- A small sliding piece inside a 36 mm release bolt of a chuck. It passes the movement of the right key on to a sprung pusher, and holds that key while the bolt is turned.
- All distances are from the bolt's axis.
- Its hole is 4 mm wide, then 6 mm from 10.5 outward, and opens at the bolt's rim at 18.
- Without a key, the 5.8 mm pusher presses on it with about 11 N and must reach at least 2.5 mm into the bolt.
- The key's neck has a radius of 4.5. With it in place, this piece must end just inside the rim.
- The key's ramps are at 30 degrees to its axis, and its nose starts at 1.9 radius.
- Three per chuck, 1,500 a year; grease and some chips.

Two positions fix the proportions. With the key's neck at 4.5 mm, I want the outer end at 17.5, half a millimetre inside the rim, so the overall length is 13 mm. Without a key, the head rests on the step at 10.5. A stem of 8.5 mm then puts the point at 2.0 mm, just outside the start of the key's nose, and a head of 4.5 mm ends at 15. The pusher therefore reaches 3 mm into the bolt and pins it.

Stem and head are 3.8 and 5.8 mm, which leaves 0.2 mm of play in drilled holes. The 90 degree point ends in a 1.5 mm land and rides up the key's ramps. The head's outer edge has a 0.4 mm chamfer.

The point rubs on the key at every jaw change, so I turn the catch from O1 bar, then harden it.

CAD program (FreeCAD, mm):

```python
"""Key catch."""

import FreeCAD as App
import Part
from FreeCAD import Vector

CATCH_D = 6
CATCH_H = 4.5
CATCH_EDGE = 0.4
STEM_D = 4
STEM_L = 8.5
PIN_TIP = 1.5
LOOSE = 0.2  # play of pins in drilled holes


def turned(*profile):
    """A solid of revolution about z from (diameter, z) corners."""
    points = [Vector(d / 2, 0, z) for d, z in profile]
    face = Part.Face(Part.makePolygon(points + points[:1]))
    return face.revolve(Vector(0, 0, 0), Vector(0, 0, 1), 360)


def pointed(hole, length, tip):
    """A pin that slides in a hole, with a 90 degree point whose land lies at z = 0."""
    d = hole - LOOSE
    return turned((0, 0), (tip, 0), (d, (tip - d) / 2), (d, -length), (0, -length))


catch = pointed(STEM_D, STEM_L, PIN_TIP)
head = Part.makeCylinder((CATCH_D - LOOSE) / 2, CATCH_H, Vector(0, 0, -STEM_L - CATCH_H))
catch = catch.fuse(head).removeSplitter()
bottom_edge = min(catch.Edges, key=lambda e: e.CenterOfMass.z)
catch = catch.makeChamfer(CATCH_EDGE, [bottom_edge])

result = catch
Part.show(result)
```
